- Covers one end of a stator stack, so that the coils can be wound tight over the steel without touching it, and keeps them from slipping in or out.
- Datum: the stack's end face. Twelve teeth, 2.6 mm wide; slots from radius 10.4 to 15.8 mm, with mouths 1.6 mm wide that a winding needle uses.
- Slot papers stand 1 mm above the face.
- Coils lie between radii 10.6 and 15 mm and build up to 2.4 mm over the tooth ends.
- Rotor inside: 18.2 mm across. Housing outside: a bore of at least 33.5 mm. Free height: 7 mm.
- At one end a flat ring board, 20 to 33.4 mm across, rests on it.
- Up to 145 °C, and dipped in varnish.
- 5,000 a year.

Heat, varnish and wire tension call for a stiff, heat-proof plastic, so I take PPS with 40% glass. Five thousand a year justify a mould. The flat back lies on the parting.

The star repeats the slots of the steel, so paper and needle pass straight through. Over each tooth it is 1 mm thick, level with the ends of the papers, and leaves no bare step for the wire.

An inner wall about 0.8 mm thick and an outer one about 0.7 mm keep the coil in place. Both are 4.5 mm high: the coil tops out at 3.4 mm, so the ring board rests on the walls and not on the wire. The channel between them widens slightly towards its top, to release from the mould. The bore, the outside and the slot mouths would drag if they ran straight over their 4.5 mm. So they have half a degree, 0.04 mm a side, with the bore and mouths widening and the outside narrowing away from the flat back.

At the flat back the bore is 19.1 mm, clear of the rotor, and the outside 33.1 mm, clear of the housing.

CAD program (CadQuery, mm):

```python
"""End insulator. A star that covers the ends of the teeth, with an inner and an outer wall to keep the coils."""

import math
import cadquery as cq


def polar(radius, angle):
    return radius * math.cos(math.radians(angle)), radius * math.sin(math.radians(angle))


TEETH = 12
STATOR_BORE = 19
TOOTH_W, SLOT_IN, SLOT_OUT, SLOT_OPENING, SLOT_R = 2.6, 10.4, 15.8, 1.6, 0.4  # the winding needle passes the opening
INSULATOR_T = 1
INSULATOR_H = 4.5
INSULATOR_D = 33.1
INSULATOR_BORE = 19.1
RELEASE = 0.04  # a side over the full height, half a degree, to release from the mould


def revolved(points):
    """Solid of (diameter, z) points, revolved about z."""
    return (
        cq.Workplane("XZ")
        .polyline([(d / 2, z) for d, z in points])
        .close()
        .revolve(360, (0, 0), (0, 1))
    )


def slot():
    """One slot, between the teeth at 0 and 30 degrees."""
    pitch = 360 / TEETH
    apex = TOOTH_W / 2 / math.sin(math.radians(pitch / 2))
    x, y = polar(apex, pitch / 2)
    dx, dy = polar(INSULATOR_D, pitch)
    wedge = (
        cq.Workplane("XY")
        .polyline([(x, y), (x + INSULATOR_D, y), (x + dx, y + dy)])
        .close()
        .extrude(INSULATOR_H)
    )
    return (
        cq.Workplane("XY")
        .circle(SLOT_OUT)
        .circle(SLOT_IN)
        .extrude(INSULATOR_H)
        .intersect(wedge)
        .edges("|Z")
        .fillet(SLOT_R)
    )


def around(tool, start=0):
    """The tool, once for each tooth."""
    shape = tool.val()
    return (
        cq.Workplane("XY")
        .polarArray(0, start, 360, TEETH)
        .eachpoint(lambda loc: shape.moved(loc))
    )


half = SLOT_OPENING / 2
mouth = (  # it points along x
    cq.Workplane("YZ")
    .workplane(offset=STATOR_BORE / 2 - 0.5)
    .polyline([(-half, 0), (half, 0), (half + RELEASE, INSULATOR_H), (-half - RELEASE, INSULATOR_H)])
    .close()
    .extrude(2)
)

# Bore and outside, at their full sizes on the flat back
insulator = revolved([
    (INSULATOR_BORE, 0),
    (INSULATOR_D, 0),
    (INSULATOR_D - 2 * RELEASE, INSULATOR_H),
    (INSULATOR_BORE + 2 * RELEASE, INSULATOR_H),
])
trough = revolved([
    (2 * SLOT_IN, INSULATOR_T),
    (2 * SLOT_OUT, INSULATOR_T),
    (2 * SLOT_OUT + 0.1, INSULATOR_H),
    (2 * SLOT_IN - 0.1, INSULATOR_H),
])

result = (
    insulator
    .cut(around(slot()))
    .cut(trough)
    .cut(around(mouth, 180 / TEETH))
)
```
